- Carries a body-powered prosthetic finger on the wearer's stump. Datum: the knuckle hinge axis.
- Stump: 19.5 mm thick, centre line 8.75 mm below the datum, ending about 12.5 mm behind it. A 1 mm rubber liner lies between. An 8 × 1 mm strap holds the base down and pulls up to 23 N on one side.
- First segment: hub 10.4 mm wide, radius 6.5 mm, split by a 4.6 mm groove. It turns on a 4 × 20 mm steel pin, from 20° to 110° below the stump's line, and needs a stop at each end.
- A 0.8 mm cord winds at 5.4 mm radius in that groove, pulling up to 107 N. It ends in a screw tensioner, set from behind: room 5.8 mm wide and 8.9 mm deep for its head and a 5.4 mm spring, then a 4 × 4 mm insert, 16 mm in all.
- A return elastic (1.9 N) winds beside it at 3.7 mm. It ends in a 2.2 × 2 mm crimp sleeve, put in from behind.
- Twist about the finger: 0.23 N m as worn. At full force it is 1.04 N m, with the cord's 107 N; that is a test with the base in a fixture, as skin can't hold such a twist.
- Sweat, 60 °C. Ten a year.

Ten a year pays for no mould, so I print it, in PETG because PLA softens near 60 °C. It stands on its rear end: the tensioner's hole and the bay ahead of it then rise straight up and need no support. The pin's bore and the insert's seat are drilled afterwards.

The hub needs an 11 mm fork with 0.3 mm clear each side. Two 2 mm walls make the body 15 mm wide, and the twist loads each wall with 1,040 / 13 = 80 N.

A fixed drum, 4 mm wide, stands in the hub's groove. The cord is anchored in the same piece, so it winds on without sliding, and presses with 107 / (5 × 0.8) = 27 MPa. The elastic runs on a smaller step within that width.

The lip of the round nose stops the straight finger, and a sloping wall behind the hub stops the closed one. The saddle's radius is 10.75 mm, the stump plus its liner. The strap comes up through a slot behind each side tab and folds over it.

CAD program (CadQuery, mm):

```python
"""Base. Box that rides on the stump: the knuckle's fork and drum under a round nose, a saddle, and two tabs for the strap."""

import math
import cadquery as cq

KNUCKLE_RANGE, MIDDLE_RANGE, TIP_RANGE = 90, 90, 60
DROOP = 20  # the first segment slopes down to the line of the stump when the finger is straight
SIDE_GAP, RIM_GAP, SLIDE_GAP, PUSH_GAP = 0.3, 0.4, 0.25, 0.1  # on each side
LEAD_IN, WALL = 0.4, 2
DRILL_POINT = 118
PIN_RUN_D = 4.05
BORE_LEAD_IN = 0.3
EYE_R = 5  # sets the knuckle cord's drum
MIDDLE_SLOT = 4.6
CORD_D = 0.8
LANE = 1.6
CRIMP_ROOM = 2.8
DRUM_R, DRUM_RIM_R = EYE_R, 5.7
CORD_R = DRUM_R + CORD_D / 2  # at which the knuckle cord's centre line winds
TIP_CORD_R = CORD_R * TIP_RANGE / MIDDLE_RANGE  # of a cord farther out on the finger; here it only sets the elastic's drum
SMALL_DRUM_R = TIP_CORD_R - CORD_D / 2  # the elastic's drum
KNUCKLE_CORD_Y = (1.5, 0.4, -1.75)  # at the tensioner and the knuckle; the last lies outside this part
ELASTIC_Y = (-2.2, -1.5, -1.2, -0.3)  # at the bay's rear wall and the knuckle; the last two lie outside this part
SHANK_LENGTH = 6.5
BARREL_LENGTH = 5
FLANGE_THICK = 1.5
INSERT_D = 4
INSERT_LENGTH = 4
SHANK_ROOM_D = 3.4  # leaves a shoulder, on which the insert stops and bears the cord's pull
TAKE_UP, TENSIONER_SINK, TENSIONER_ROOM_D = 2, 1, 5.8
SEAT_CONE = 0.6  # from the spring's seat down to the insert, so that the step prints without support
TENSIONER_LENGTH, SPRING_FITTED = SHANK_LENGTH + BARREL_LENGTH + FLANGE_THICK, BARREL_LENGTH + TAKE_UP - SEAT_CONE
TENSIONER_DEPTH, SEAT_DEPTH = TENSIONER_SINK + TENSIONER_LENGTH, TENSIONER_SINK + FLANGE_THICK + SPRING_FITTED  # below the mouth
INSERT_DEPTH, FLOOR_DEPTH = SEAT_DEPTH + SEAT_CONE, TENSIONER_DEPTH + TAKE_UP
BASE_WIDTH, BASE_TOP, BASE_BOTTOM, BASE_EDGE = 15, 10, -0.5, 0.8
BASE_REAR = -32.5
NOSE_X, NOSE_R = 3.5, 8
CHIN_X, HEEL_X = -4, -14  # the underside climbs between these
RIDGE_X, RIDGE_WIDTH, RIDGE_HIGH, RIDGE_SLOPE = (-30.5, -27, -15, -12), 1.6, 0.25, 25
TAB_ENDS, TAB_TOP, TAB_SLOPE, TAB_EDGE = (-9, 10.6), 2, -20, 0.6
TAB_BOTTOM, TAB_LENGTH, TAB_BEVEL = -3, 11.5, 1.2
TAB_INSIDE = 7  # each tab's bar begins under the flank, and reaches down between the strap's two plies
STRAP_X, STRAP_WIDTH, STRAP_THICK = -31, 8, 1
STUMP_D, STUMP_Z = 19.5, -8.75  # as thick as the next finger; the strap closes on 16 to 23
SADDLE_FRONT, SADDLE_RUN_OUT = -13.5, 7
LINER_THICK = 1
SADDLE_R, STRAP_R = STUMP_D / 2 + LINER_THICK, STUMP_D / 2 + STRAP_THICK
BAY_WIDTH, BAY_REAR = BASE_WIDTH - 2 * WALL, BASE_REAR + FLOOR_DEPTH + WALL
BAY_HEIGHT, BAY_Z = 4.2, 5.9
ELASTIC_SEAT_X, ELASTIC_SEAT_Y = -20, -4
DRUM_WRAP, DRUM_STEP_Y = (-80, 135), -0.9  # arc of the knuckle cord's groove, and the step down to the elastic's drum
HUB_R, NECK_TOP = 6.5, 5.8
FAR = 40
AXIS = (0, 0)
NOSE = (NOSE_X, BASE_TOP - NOSE_R)
STUMP = (0, STUMP_Z)
TONGUE = MIDDLE_SLOT - 2 * SIDE_GAP


def polar(r, angle, at=AXIS):
    return at[0] + r * math.cos(math.radians(angle)), at[1] + r * math.sin(math.radians(angle))


def run_to(point, slope, x=None, z=None):
    """Where a line from the point, at that slope, reaches x or z."""
    rate = math.tan(math.radians(slope))
    return (x, point[1] + (x - point[0]) * rate) if z is None else (point[0] + (z - point[1]) / rate, z)


def tangent(a, ra, b, rb):
    """Slope of a cord from drum a to drum b; a radius is negative where it passes underneath."""
    return math.degrees(math.atan2(b[1] - a[1], b[0] - a[0]) + math.asin((rb - ra) / math.dist(a, b)))


def over(r, slope, at=AXIS):
    """Where a cord at that slope touches such a drum."""
    return polar(r, slope + 90, at)


def at_y(point, y):
    return point[0], y, point[1]


def cone_depth(d):
    return d / 2 / math.tan(math.radians(DRILL_POINT / 2))


INSERT_SEAT = INSERT_LENGTH - cone_depth(INSERT_D - SHANK_ROOM_D)


def side(y=0):
    """Plane of a side view at y; its normal points to -Y."""
    return cq.Workplane("XZ", origin=(0, y, 0))


def prism(plane, corners, length):
    return plane.polyline(corners).close().extrude(length)


def disc(plane, centre, r, length, seam=180):
    """A cylinder whose seam lies at the angle seam."""
    return plane.transformed(rotate=(0, 0, seam), offset=(*centre, 0)).circle(r).extrude(length)


def round_off(body, middle, radius):
    """Fillet the edge that has its middle at that point."""
    return body.edges(cq.selectors.NearestToPointSelector(middle)).fillet(radius)


def tab_corners(end):
    """Upper corners of a tab's section, at its root and at its end."""
    corners = (run_to((BASE_WIDTH / 2, TAB_TOP), TAB_SLOPE, x=y) for y in (TAB_INSIDE, abs(end)))
    return [(math.copysign(y, end), z) for y, z in corners]


straight, closed = -DROOP, -DROOP - KNUCKLE_RANGE
chin, heel = (CHIN_X, NOSE[1] - NOSE_R), (HEEL_X, BASE_BOTTOM)
lip, wall = over(NECK_TOP, straight), over(-HUB_R, closed)

base = (
    side(BASE_WIDTH / 2)
    .moveTo(BASE_REAR, BASE_TOP)
    .lineTo(BASE_REAR, BASE_BOTTOM)
    .lineTo(*heel)
    .lineTo(*chin)
    .lineTo(NOSE_X, chin[1])
    .threePointArc((NOSE_X + NOSE_R, NOSE[1]), (NOSE_X, BASE_TOP))
    .close()
    .extrude(BASE_WIDTH)
)
base = round_off(base, at_y(chin, 0), NOSE_R)
base = round_off(base, at_y(heel, 0), WALL)
base = base.faces("<Y or >Y").edges().filter(lambda e: e.Center().x > BASE_REAR + 1).fillet(BASE_EDGE)

# Low ridges across the top
foot, crest = RIDGE_WIDTH / 2, RIDGE_WIDTH / 2 - RIDGE_HIGH / math.tan(math.radians(RIDGE_SLOPE))
for x in RIDGE_X:
    corners = [(x - foot, BASE_TOP), (x + foot, BASE_TOP), (x + crest, BASE_TOP + RIDGE_HIGH), (x - crest, BASE_TOP + RIDGE_HIGH)]
    base = base.union(prism(side(BASE_WIDTH / 2 - BASE_EDGE), corners, BASE_WIDTH - 2 * BASE_EDGE))

# Side tabs; the strap comes up through a slot behind each and is folded over it
for end in TAB_ENDS:
    way, (root, top) = math.copysign(1, end), tab_corners(end)
    inside, foot = way * (BASE_WIDTH / 2 - WALL), run_to(top, tangent(top, 0, STUMP, way * STRAP_R), z=TAB_BOTTOM)
    section = [(inside, TAB_TOP), root, top, foot, (inside, TAB_BOTTOM)]
    tab = prism(cq.Workplane("YZ", origin=(BASE_REAR, 0, 0)), section, TAB_LENGTH)
    tab = round_off(tab, (BASE_REAR + TAB_LENGTH / 2, *top), TAB_EDGE)
    tab = round_off(tab, (BASE_REAR + TAB_LENGTH / 2, *foot), TAB_EDGE)
    front, wide = BASE_REAR + TAB_LENGTH, foot[0]
    plan = [
        (BASE_REAR, 0),
        (BASE_REAR, wide - way * TAB_BEVEL),
        (BASE_REAR + TAB_BEVEL, wide),
        (front - TAB_BEVEL, wide),
        (front, wide - way * TAB_BEVEL),
        (front, 0),
    ]
    base = base.union(tab.intersect(prism(cq.Workplane("XY", origin=(0, 0, -FAR)), plan, 2 * FAR)))

    back, roof = root[0] - way * (STRAP_THICK + SIDE_GAP), TAB_TOP + STRAP_THICK + SIDE_GAP
    slot = prism(
        cq.Workplane("YZ", origin=(STRAP_X - SLIDE_GAP, 0, 0)),
        [(back, -FAR), (root[0], -FAR), root, top, (end, roof), (back, roof)],
        STRAP_WIDTH + 2 * SLIDE_GAP,
    )
    base = base.cut(round_off(slot, (STRAP_X + STRAP_WIDTH / 2, *root), TAB_EDGE))

# Fork and bay: the lip of the nose stops the straight finger, the sloping wall below the bay the closed one
floor = BAY_Z - BAY_HEIGHT / 2
bay = [(BAY_REAR, floor), (NOSE_X, floor), (NOSE_X, floor + BAY_HEIGHT), (BAY_REAR, floor + BAY_HEIGHT)]
fork = (
    disc(side(BAY_WIDTH / 2), NOSE, NOSE_R - WALL, BAY_WIDTH)
    .union(disc(side(BAY_WIDTH / 2), AXIS, HUB_R + RIM_GAP, BAY_WIDTH, seam=0))
    .union(prism(side(BAY_WIDTH / 2), [lip, polar(FAR, straight, lip), polar(FAR, closed, wall), wall], BAY_WIDTH))
    .union(prism(side(BAY_WIDTH / 2), bay, BAY_WIDTH))
)
base = base.cut(fork)

# Fixed drums in the middle of the fork: the elastic's on the left, the knuckle cord's with its groove on the right
for r, left, right in ((SMALL_DRUM_R, -TONGUE / 2, DRUM_STEP_Y), (DRUM_RIM_R, DRUM_STEP_Y, TONGUE / 2)):
    under, upper = polar(r, closed), polar(r, DRUM_WRAP[1])
    foot, shoulder = polar(HUB_R + RIM_GAP, closed - 90, under), run_to(upper, DRUM_WRAP[1] - 90, z=min(floor, upper[1] - PUSH_GAP))
    drum = (
        side(right)
        .moveTo(*under)
        .lineTo(*foot)
        .lineTo(foot[0], shoulder[1])
        .lineTo(*shoulder)
        .lineTo(*upper)
        .threePointArc(polar(r, (closed + DRUM_WRAP[1]) / 2), under)
        .close()
        .extrude(right - left)
    )
    base = base.union(drum)

flare = CORD_D / 2 + DRUM_RIM_R - DRUM_R
groove = (
    cq.Workplane(
        cq.Plane(
            origin=(0, KNUCKLE_CORD_Y[1], 0),
            xDir=at_y(polar(1, DRUM_WRAP[0]), 0),
            normal=at_y(polar(1, DRUM_WRAP[0] + 90), 0),
        )
    )
    .polyline([(DRUM_R, -CORD_D / 2), (HUB_R, -flare), (HUB_R, flare), (DRUM_R, CORD_D / 2)])
    .close()
    .revolve(DRUM_WRAP[1] - DRUM_WRAP[0], (0, 0, 0), (0, -1, 0))
)
base = base.cut(groove)

# Saddle
end = SADDLE_FRONT + SADDLE_RUN_OUT
saddle = (
    cq.Workplane("XZ", origin=(0, 0, STUMP_Z))
    .polyline([
        (BASE_REAR, 0),
        (BASE_REAR, SADDLE_R + LEAD_IN),
        (BASE_REAR + LEAD_IN, SADDLE_R),
        (SADDLE_FRONT, SADDLE_R),
        (end, SADDLE_R - SADDLE_RUN_OUT),
        (end, 0),
    ])
    .close()
    .revolve(360, (0, 0, 0), (1, 0, 0))
)
base = base.cut(saddle)

# A cross bore with a lead-in at both mouths
bore_r, mouth = PIN_RUN_D / 2, BASE_WIDTH / 2
hinge_bore = (
    cq.Workplane("XY")
    .polyline([
        (0, -mouth),
        (bore_r + BORE_LEAD_IN, -mouth),
        (bore_r, -mouth + BORE_LEAD_IN),
        (bore_r, mouth - BORE_LEAD_IN),
        (bore_r + BORE_LEAD_IN, mouth),
        (0, mouth),
    ])
    .close()
    .revolve(360, (0, 0, 0), (0, 1, 0))
)
base = base.cut(hinge_bore)

# The knuckle cord's tensioner and the elastic's anchor, both reached from behind
# Room for the head and its spring, which sits on the step; below that the insert's seat, its shoulder and room for the shank
tensioner_hole = (
    cq.Workplane("XY", origin=(BASE_REAR, KNUCKLE_CORD_Y[0], BAY_Z))
    .polyline([
        (-1, 0),
        (-1, TENSIONER_ROOM_D / 2),
        (SEAT_DEPTH, TENSIONER_ROOM_D / 2),
        (SEAT_DEPTH, INSERT_D / 2 + SEAT_CONE),
        (INSERT_DEPTH, INSERT_D / 2),
        (INSERT_DEPTH + INSERT_SEAT, INSERT_D / 2),
        (INSERT_DEPTH + INSERT_LENGTH, SHANK_ROOM_D / 2),
        (FLOOR_DEPTH, SHANK_ROOM_D / 2),
        (FLOOR_DEPTH, 0),
    ])
    .close()
    .revolve(360, (0, 0, 0), (1, 0, 0))
)
base = base.cut(tensioner_hole)
cord_lane = cq.Workplane("YZ", origin=(BASE_REAR, KNUCKLE_CORD_Y[0], BAY_Z)).circle(LANE / 2).extrude(BAY_REAR - BASE_REAR)
base = base.cut(cord_lane)
crimp_room = cq.Workplane("YZ", origin=(BASE_REAR, ELASTIC_SEAT_Y, BAY_Z)).circle(CRIMP_ROOM / 2).extrude(ELASTIC_SEAT_X - BASE_REAR)
base = base.cut(crimp_room)
ends = (ELASTIC_SEAT_X, ELASTIC_SEAT_Y), (BAY_REAR, ELASTIC_Y[0])
corners = [(x, y - LANE / 2) for x, y in ends] + [(x, y + LANE / 2) for x, y in ends[::-1]]
base = base.cut(prism(cq.Workplane("XY", origin=(0, 0, BAY_Z - LANE / 2)), corners, LANE))

result = base
```
